- Joins a hydraulic cylinder's rod eye to the two plates of a grapple jaw.
- Distances are from the mid-plane between the plates.
- Jaw plates: bored 40, from 57.5 to 82.5 on either side. The far one bears only as far as 79.5.
- Rod eye: two greased bronze bushes, bore 40, from 6.5 to 51.5 on either side.
- Collar on the far plate: bore 40.5, ending at 106.5, with 11 mm cross holes at 96.5 for an M10 bolt. This bolt is to keep the pin from sliding and turning.
- The frame's side plates pass at 111 on either side.
- Load: 85 kN push, 57 kN pull; the eye rocks on the pin in dusty surroundings.
- One per grapple, 150 grapples a year.

The bolt through the collar holds the pin both ways, so the pin needs no head. It is a plain bar, 191 long: flush with the collar at the far end and 2 proud of the near plate. That leaves 4.5 to the frame at the tighter end.

Each bush brings 42.5 kN at 29 from the middle, and each plate takes it at about 70. Bending is then 42,500 × 41 / 6,283 = 277 MPa, well within quenched and tempered 42CrMo4.

The bar is turned, induction hardened where the bushes rub, and ground to 39.9, which gives 0.1 of play. Centre holes in both ends carry it for grinding.

The 11 mm cross hole sits 10 from the far tip, outside the loaded length, so it doesn't weaken the pin where it bends. Chamfers of 2 at both ends lead it through plates and bushes.

The part in FreeCAD (millimetres):

```python
"""Rod pin. z = 0 is the middle of its length, 11 to the far side of the mid-plane between the plates; +z points to the near side."""

import FreeCAD as App
import Part
from FreeCAD import Vector
from math import radians, tan

BORE = 40
PIN_D = BORE - 0.1
PROUD = 2
CENTRE_D = 5  # 60 degree centre hole
BOLT_HOLE = 11
COLLAR_L = 24
COLLAR_BOLT = 14
NARROW_T, NARROW_PITCH = 25, 140
NARROW_OUT = (NARROW_PITCH + NARROW_T) / 2

CENTRE_L = CENTRE_D / 2 / tan(radians(30))

ROD_PIN_L = PROUD + 2 * NARROW_OUT + COLLAR_L
BOLT_FROM_TIP = COLLAR_L - COLLAR_BOLT


def plain_pin(length):
    """A pin with chamfered ends and a centre hole in each."""
    pin = Part.makeCylinder(PIN_D / 2, length, Vector(0, 0, -length / 2))
    pin = pin.makeChamfer(2, [e for e in pin.Edges if isinstance(e.Curve, Part.Circle)])
    for end in (-1, 1):
        centre = Part.makeCone(CENTRE_D / 2, 0, CENTRE_L, Vector(0, 0, end * length / 2), Vector(0, 0, -end))
        pin = pin.cut(centre)
    return pin


part = plain_pin(ROD_PIN_L)
hole = Part.makeCylinder(
    BOLT_HOLE / 2, 2 * PIN_D, Vector(-PIN_D, 0, BOLT_FROM_TIP - ROD_PIN_L / 2), Vector(1, 0, 0)
)

result = part.cut(hole)
Part.show(result)
```
